- The upper surface of an unmanned aircraft's left wing panel, from the leading edge to the hinge line of flap and aileron. 20 a year.
- Datum: hinge line at x 0, x aft, y right, z up; the lower skin meets it in the plane z 0.
- Outer shape, straight between stations (y: leading edge, crest x, crest height, height at x 0): -158: -240, -128, 41, 16. -1400: -206, -128, 31, 6. -1830: -152, -92, 17, 2.5. Upright at the leading edge, level at the crest.
- A wing tip butts against it at y -1830.
- A 2.9 mm tapping screw holds it at x -104.2, y -180, square to the surface.
- Support: glued to structure, over most of the span with gaps of at most 38 mm behind the nose. A carbon spar in it hardly grows with heat, and holds the skin to its length.
- Load: up to about 2.5 kPa of suction.
- Parked in full sun at 40 °C.

This is a long, shallow, open shape without undercuts, 1.67 m by 0.24 m, so a sheet can be formed over one tool and trimmed. I take ASA, which stands sunlight, and paint it white to keep it cooler.

The gaps set the thickness. Over 38 mm, 2.5 kPa bends a 0.8 mm sheet by about 0.16 mm and stresses it to 3 MPa. Under this load the surface stays true.

In the sun, the bare sheet would not. Even white, it reaches about 60 °C, 40 K above the temperature at which it was glued. ASA would then grow by 0.38%, but the carbon spar holds it, and over these gaps a 0.8 mm sheet ripples from about 0.2%, or some 20 K. I therefore ask the designer of the wing's foam cores for 1.5 mm rigid PVC foam, to be glued to the skin's inside before the wing is closed. It goes across every gap behind the nose, between the ribs and from the last rib to y -1816, clear of the wing tip's spigot. It is cut 1 mm short of the structure all round, so that the skin still seats on its glue lines. The foam leaves 16 mm by 12 mm along the span free round the root screw, where a saddle bears on the skin. It trebles the sheet's stiffness, which keeps it smooth up to about 60 K. The foam is a piece of its own, so the model shows the sheet alone, with a plain inside to take it.

The crown carries straight on between the three stations, so the panel is two ruled lengths with a slight break at y -1400.

The edges stop 0.08 mm short of the plane z 0 and of the tip. That takes up only a very small trimming error: over 1.67 m, ASA grows by 0.16 mm for each kelvin. Both edges are therefore tried dry and sanded to fit before glueing, so that neither joint is forced apart. The only hole is 3.2 mm, for the root screw, drilled square to the surface so that its head sits flat.

The model, in CadQuery:

```python
"""Left upper skin."""

import math
import cadquery as cq

TRIM = 0.08  # formed skins end this far short of what they butt against
WING_WALL = 0.8  # the sheet alone: the foam that keeps it smooth in the sun is a piece of its own
ROOT_Y = 158
KINK_Y = 1400
TIP_Y = 1830
PANEL = [(ROOT_Y, -240, -128, 41, 16), (KINK_Y, -206, -128, 31, 6), (TIP_Y, -152, -92, 17, 2.5)]
JOINER_X = -104.2
ROOT_SCREW_Y, ROOT_SCREW_HOLE = 180, 3.2  # the screw in each wing's top, over the joiner


def polar(r, angle):
    return r * math.cos(math.radians(angle)), r * math.sin(math.radians(angle))


def between(rows, key):
    """The row at key, on straight lines through the rows."""
    a, b = next(((a, b) for a, b in zip(rows, rows[1:]) if key <= b[0]), rows[-2:])
    return tuple(u + (v - u) * (key - a[0]) / (b[0] - a[0]) for u, v in zip(a, b))


def inset_line(points, inset):
    """A curve that starts upright at the leading edge, moved inwards; its last point keeps its x."""
    out = [(points[0][0] + inset, 0)]
    for a, p, b in zip(points, points[1:], [*points[2:], points[-1]]):
        dx, dz = b[0] - a[0], b[1] - a[1]
        run = math.hypot(dx, dz)
        out.append((p[0], p[1] - inset * run / dx) if p is b else (p[0] + inset * dz / run, p[1] - inset * dx / run))
    return out


def crown(row, inset=0.0):
    """The cambered surface from the leading edge to the hinge line, as (x, height) points."""
    _, nose, crest, top, rear = row
    front = [(nose + (crest - nose) * (1 - c), top * s * (0.8 + 0.2 * s)) for c, s in (polar(1, 11.25 * k) for k in range(9))]
    back = [(crest * (1 - t), top - (top - rear) * (1.5 - 0.5 * t) * t * t) for t in (k / 6 for k in range(1, 7))]
    return inset_line(front + back, inset)


def foil_side(row, inset=0.0):
    """The edge of the upper surface, from the leading edge to the hinge line."""
    points = [cq.Vector(x, row[0], z) for x, z in crown(row, inset)]
    ways = [cq.Vector(0, 0, points[1].z - points[0].z), points[-1] - points[-2]]
    return cq.Edge.makeSpline(points, ways, parameters=list(range(len(points))), scale=False)


def foil_skin(rows, wall):
    wires = []
    for row in rows:
        outer, inner = foil_side(row), foil_side(row, wall)
        rear = cq.Edge.makeLine(outer.endPoint(), inner.endPoint())
        front = cq.Edge.makeLine(inner.startPoint(), outer.startPoint())
        wires.append(cq.Wire.assembleEdges([outer, rear, inner, front]))
    return cq.Workplane(obj=cq.Solid.makeLoft(wires, True))


def foil_height(rows, y, x):
    """Height of the upper surface at a point of the plan."""
    edge = foil_side(between(rows, abs(y)))
    return between([(p.x, p.z) for p in edge.positions([k / 80 for k in range(1, 81)])], x)[1]


def handed(rows, side):
    return [(side * row[0], *row[1:]) for row in rows]


def root_screw(side):
    """The plane on the upper skin of the screw over the joiner, with z pointing out."""
    ahead, at, behind = (
        cq.Vector(x, side * ROOT_SCREW_Y, foil_height(PANEL, ROOT_SCREW_Y, x))
        for x in (JOINER_X - 3, JOINER_X, JOINER_X + 3)
    )
    along = behind - ahead
    return cq.Plane(at + cq.Vector(0, 0, TRIM / 2), along, along.cross(cq.Vector(0, 1, 0)))


side = -1

limits = (
    cq.Workplane("XY")
    .box(301, TIP_Y - TRIM, 50 - TRIM, centered=False)
    .translate((-300, side * (TIP_Y - TRIM), TRIM))
)
screw_hole = cq.Workplane(root_screw(side)).circle(ROOT_SCREW_HOLE / 2).extrude(2.5, both=True)

result = foil_skin(handed(PANEL, side), WING_WALL).intersect(limits).cut(screw_hole)
```
